Petrol must not splash or evaporate past the screw cap of our generator's tank. Design the seal between cap and filler neck.

Datum is the neck's top lip, a flat steel ring from 55 to 58 mm in diameter. The rim of a nylon strainer lies inside it, 54.6 mm across and 0.5 mm below the lip; the seal should not rest on it.

The cap is nylon. Its flat inner face lies at the bottom of a round recess 62 mm across. The cap's thread starts 2 mm from that face. Tightened by hand, the face comes to about 2.1 mm above the lip.

The seal must stay in the cap when the user takes it off and turns it over, and it has to be replaceable without tools. It meets petrol, its vapour and temperatures down to −15 °C. Thirty thousand a year, one for each tank.

A flat ring does this job, and a flat ring can be cut from sheet on a steel-rule die, so no mould is needed. The rubber is NBR because it lies in petrol vapour and gets splashed.

Thickness is 2.5. With the cap's face 2.1 above the lip, the rubber is squeezed by 0.4, or 16%. The lip is only 1.5 wide, so a hand can press it in that far. The surface inside the lip then still stands 0.1 above the strainer's rim.

The outside is 62.8 in a recess of 62. That 0.8 of oversize holds the ring in the cap without glue, and a fingernail can still pull it out.

The bore is 46. The rubber therefore reaches 4.5 inside the lip's inner edge, and the lip always lands on full rubber, even if the ring sits a little off centre.

The part in build123d (millimetres):

```python
"""Cap seal, drawn unsqueezed. The origin is in the middle of its lower face, 0.4 below the neck's lip when the cap is tight; z points up to the cap."""

import math
from build123d import *

X, Y, Z = "X", "Y", "Z"
FILLER_D = 62
FILLER_BORE = 52
CAP_SEAL = 2.5
SQUEEZE = 0.4


def plane(axis, h):
    return {X: Plane.YZ.offset(h), Y: Plane.XZ.offset(-h), Z: Plane.XY.offset(h)}[axis]


def pegs(axis, d, a, b, at=((0, 0),), draft=0):
    """Round bodies from a to b, d across at a."""
    length, way = abs(b - a), Vector(**{axis: b - a})
    feet = [Plane(plane(axis, a).from_local_coords(tuple(p)), z_dir=way) for p in at]
    tip = d / 2 - length * math.tan(math.radians(draft))
    return [Solid.make_cone(d / 2, tip, length, foot) if draft else Solid.make_cylinder(d / 2, length, foot) for foot in feet]


def boss(axis, d, a, b, at=((0, 0),), draft=0, mode=Mode.ADD):
    add(pegs(axis, d, a, b, at, draft), mode=mode)


def drill(axis, d, a, b, at=((0, 0),), draft=0):
    boss(axis, d, a, b, at, draft, Mode.SUBTRACT)


d = FILLER_D + 2 * SQUEEZE
bore = FILLER_BORE - 6
h = CAP_SEAL

with BuildPart() as part:
    boss(Z, d, 0, h)
    drill(Z, bore, 0, h)

result = part.part
```
